Please design the piece that hinges one leg to an upright tube on a folding table. We need 80,000 a year.

Take the hinge axis as datum. The upright tube is 35 mm wide and 30 mm deep. Its near face is 18 mm from the axis, and it offers 36 mm of height below the axis and more above. The leg is 30 mm wide and 25 mm deep, centred on the tube's width, and its end reaches 11 mm past the axis. Open, it leans outward 25° from vertical; it folds inward by 24.5°. Your piece must stop it in the open position.

An M8 bolt shank forms the hinge. On one side it runs in a 12 mm bush that ends 23 mm from the leg's middle and must slide freely. A 2.5 mm spacer fills the other side of the leg. Design for a foot load of 709 N upward, 572 mm down the leg. Workshop damp and dust.

The foot load tries to open the leg with 709 × 0.242 = 171 N·m, so the stop matters as much as the hinge. A U-shaped channel does both jobs. Its web lies against the leg's outer face from 22 to 43 mm below the bolt and takes about 4 kN at its lower edge. The web goes no higher, because the leg's end swings out there as it folds.

The cheeks are 35 mm apart inside, so they straddle the upright tube and leave 2.5 mm on each side of the leg. They lap the tube by 10 mm over a height of 64 mm, for welding.

I use 4 mm S235. The bolt's 3.7 kN is shared by two cheeks: 1,870/(8 × 4) = 58 MPa. Holes of 8.4 and 12.5 mm leave room for powder coat. At 80,000 a year a progressive die pays, with inner bend radii of one thickness.

The model, in OpenSCAD:

```openscad
/* Yoke. z = 0 is the web's outer face; the hinge axis runs along y at x = 0, z = 16.5.
x points up the open leg, and z inward from its outer face. The sleeve is the upright tube; TUBE_D is the leg's depth. */

$fn = 96;

CORNER_R = 3;
TUBE_D = 25;
PIVOT_HOLE = 8.4;
SLEEVE_W = 35;
SLEEVE_D = 30;
LEAN = 25;
HINGE_Y = 33;
YOKE_T = 4;
YOKE_R = 4;
YOKE_WEB = 43;
YOKE_CLEAR = 22;
YOKE_LAP = 10;
YOKE_DOWN = 32;
YOKE_UP = 32;
PIVOT_D = 12;
PIVOT_PLAY = 0.5;
SIDES = [-1, 1];
eps = 0.01;

YOKE_EYE = [0, TUBE_D / 2 - YOKE_R];
YOKE_HOLES = [PIVOT_HOLE, PIVOT_D + PIVOT_PLAY];

// A corner of the yoke's cheek that laps the sleeve's side, so far above the hinge.
function on_sleeve(up) =
    let (out = HINGE_Y - SLEEVE_D / 2 + YOKE_LAP)
    [out * sin(LEAN) + up * cos(LEAN), YOKE_EYE[1] + out * cos(LEAN) - up * sin(LEAN)];

// Corners as [x, y] or, if rounded, [x, y, radius]
YOKE_CHEEK = [
    [-YOKE_WEB, 0],
    [-YOKE_WEB, 8, 5],
    [each on_sleeve(-YOKE_DOWN), CORNER_R],
    [each on_sleeve(YOKE_UP), CORNER_R],
    [14, -4, 15],
    [-8, -4, 10],
    [-YOKE_CLEAR, YOKE_T, YOKE_T / 2],
    [-YOKE_CLEAR, 0]
];
gap = SLEEVE_W;
eye = YOKE_EYE;
eye_ds = YOKE_HOLES;
t = YOKE_T;
r = YOKE_R;

start = YOKE_CHEEK[0][0];
end = YOKE_CHEEK[len(YOKE_CHEEK) - 1][0];
half = gap / 2 - r;
bend_z = t + r;

function arc(centre, radius, from, sweep) =
    let (n = ceil(abs(sweep) / 360 * $fn))
    [for (i = [0:n])
        let (a = from + sweep * i / n)
        centre + radius * [cos(a), sin(a)]];

function unit(v) = v / norm(v);
function xy(c) = [c[0], c[1]];

// The arc that rounds corner b, on the way from a to c
function fillet(a, b, c, radius) =
    let (
        u = unit(a - b),
        v = unit(c - b),
        h = acos(u * v) / 2,
        centre = b + unit(u + v) * radius / sin(h),
        first = b + u * radius / tan(h) - centre,
        turn = sign(cross(v, u)) * (180 - 2 * h)
    )
    arc(centre, radius, atan2(first[1], first[0]), turn);

function rounded(corners) =
    let (n = len(corners))
    [for (i = [0:n - 1])
        let (c = corners[i])
        each len(c) == 3
            ? fillet(xy(corners[(i + n - 1) % n]), xy(c), xy(corners[(i + 1) % n]), c[2])
            : [c]];

// Half of the web, with its bend
module web() {
    translate([start, 0, 0])
        rotate([90, 0, 90])
            linear_extrude(end - start)
                polygon(concat(
                    [[-eps, 0]],
                    arc([half, bend_z], t + r, -90, 90),
                    [[half + t + r, bend_z + eps], [half + r, bend_z + eps]],
                    arc([half, bend_z], r, 0, -90),
                    [[-eps, t]]
                ));
}

// The flat cheek that follows the bend
module cheek() {
    translate([0, gap / 2 + t, bend_z])
        rotate([90, 0, 0])
            linear_extrude(t)
                polygon(rounded(YOKE_CHEEK));
}

difference() {
    for (m = [0, 1])
        mirror([0, m, 0]) {
            web();
            cheek();
        }

    // Pivot holes, one size in each cheek
    for (i = [0, 1])
        translate([eye[0], 0, bend_z + eye[1]])
            rotate([-SIDES[i] * 90, 0, 0])
                cylinder(d = eye_ds[i], h = gap);
}
```
